- Carries the swivelling clamp of a welding torch on the table of a small hand-set slide.
- Datum: the centre of the table, which is 70 mm square and upright. It has four M5 threads on a square of 56.
- The clamp's foot is 60 by 40 mm. It turns on an M10 screw at 75 mm to the side and 55 mm up. The screw comes from behind, and its head, 16 across and 10 high, must stay within reach of a key.
- Load: the 3 kg torch and 50 N of hose pull, acting up to 250 mm away from the plate.
- Heat and spatter from the arc nearby. The slide is light, so low mass helps.
- 30 a year.

The clamp's pivot lies well outside the table: the screw's head starts 67 mm from the centre, and the table ends at 35 mm. So a flat plate is enough, and the head stands free behind it with no recess.

The load is 80 N at 250 mm, or 20 N m. At the pivot about 50 mm of width remains beside the hole. In 10 mm plate that gives 24 MPa, low for 6061-T6. Steel would weigh three times as much on a slide that is set by a small knob.

The outline is a square pad over the table that runs out into a lobe around the pivot, with all corners rounded. It is milled from plate in one clamping, with four 5.5 mm holes and one of 11 mm. Anodising gives it a hard skin that is easy to wipe clean.

CAD program (CadQuery, mm):

```python
"""Inside plate."""

import cadquery as cq

CLEAR = {3: 3.4, 4: 4.5, 5: 5.5, 6: 6.6, 8: 9, 10: 11, 12: 13.5, 16: 17.5, 20: 21}  # ISO 273
HEAD_T = 10
HAND_SLIDE_FEET = (56, 56)
INSIDE_PIVOT = (75, 55)


def outline(corners, t):
    """A prism on corners (x, y, radius)."""
    body = cq.Workplane("XY").polyline([c[:2] for c in corners]).close().extrude(t)
    for x, y, radius in corners:
        body = body.edges(cq.selectors.NearestToPointSelector((x, y, t / 2))).fillet(radius)
    return body


def make_inside_plate():
    x, y = INSIDE_PIVOT
    corners = [(-38, -38, 8), (40, -38, 8), (x + 25, y - 20, 10), (x + 25, y + 25, 15), (x - 25, y + 25, 10), (-38, 38, 8)]
    return (
        outline(corners, HEAD_T)
        .faces(">Z")
        .workplane(origin=(0, 0, HEAD_T))
        .rarray(*HAND_SLIDE_FEET, 2, 2)
        .hole(CLEAR[5])
        .pushPoints([INSIDE_PIVOT])
        .hole(CLEAR[10])
    )


result = make_inside_plate()
```
